- Backs the padding on the side leg of a robot's corner bumper.
- Datum: the frame's corner and the board's mid-height; x runs outward past the frame's end.
- Game rules fix its height at 127 mm. The padded leg ends at x = -186, with a rounded end.
- Behind it, beyond 0.8 mm of cloth, a frame rail supports it. The rail is a channel, open toward the board, and bears on it with two 3 mm flange edges: 11 to 14 mm above mid-height and 60 to 63 mm below.
- A bracket with a 3.2 mm wall holds it from behind by two 4 x 20 mm wood screws, at x = -115.9 and -145.9, 42 mm above mid-height. The bumper must also fit upside down.
- The end leg's board, 18 mm thick and centred on x = 9.8, butts against its back and takes 4 x 40 mm screws.
- Crash load: 3.4 kN through two foam rolls, 32 mm above and below mid-height.
- Four a year.

The screws set the thickness. After bracket and cloth, a 20 mm screw enters the wood by 16 mm. In 18 mm plywood that is a full grip with 2 mm left before the foam.

Bending is small. Half the 3.4 kN lands about 18 mm above the rail's edge, 30 N m on a board 197 mm long, so under 3 MPa. The other half lands in the 71 mm gap between the rail's two edges and gives at most 29 N m. Plywood also holds screws and staples and does not split along one grain.

The board runs from x = -178, which leaves 8 mm for the padding's rounded end, to x = 18.8, where it covers the end board. Three countersunk 4.2 mm holes there, 52 mm apart, take the corner screws with their heads below the foam.

Four 2.8 mm pilots, 42 mm above and below the middle, let the bumper fit either way up. It is sawn and drilled.

CAD program (FreeCAD, mm):

```python
"""Side board, lying on its back: y runs along its height, and z = 0 is its back, 0.8 mm outside the frame's corner."""

import FreeCAD as App
import Part
from FreeCAD import Vector

PITCH = 25.4
FRAME_X = 359.5
BUMPER_Z = 108
LEG = 186
CLOTH = 0.8
PLY = 18
PLY_H = 127
BUMPER_END = 8
PLY_LEG = LEG - BUMPER_END
CORNER_SCREWS = (-52, 0, 52)
ANGLE_SCREW_Z = 150
ANGLE_SCREWS = 30
SIDE_ANGLE_X = 9 * PITCH
ACROSS = (-1, 1)


def corners(length, width, centre=(0, 0)):
    return [(centre[0] + i * length / 2, centre[1] + j * width / 2) for i in ACROSS for j in ACROSS]


def angle_pilots(from_corner):
    """Pilot holes for a bracket, above and below the middle, so that a bumper fits either way up."""
    return corners(ANGLE_SCREWS, 2 * (ANGLE_SCREW_Z - BUMPER_Z), (-from_corner, 0))


SIDE_BOARD = (-PLY_LEG, CLOTH + PLY)
WOOD_PILOT = 2.8
WOOD_HOLE = 4.2
WOOD_SINK = 8.2

board = Part.makeBox(SIDE_BOARD[1] - SIDE_BOARD[0], PLY_H, PLY, Vector(SIDE_BOARD[0], -PLY_H / 2, 0))

for x, y in angle_pilots(FRAME_X - SIDE_ANGLE_X):
    board = board.cut(Part.makeCylinder(WOOD_PILOT / 2, PLY + 2, Vector(x, y, -1)))

for y in CORNER_SCREWS:
    x = CLOTH + PLY / 2
    board = board.cut(Part.makeCylinder(WOOD_HOLE / 2, PLY + 2, Vector(x, y, -1)))
    # 90 degree countersink: as deep as its radius
    board = board.cut(Part.makeCone(WOOD_SINK / 2, 0, WOOD_SINK / 2, Vector(x, y, PLY), Vector(0, 0, -1)))

result = board
Part.show(result)
```
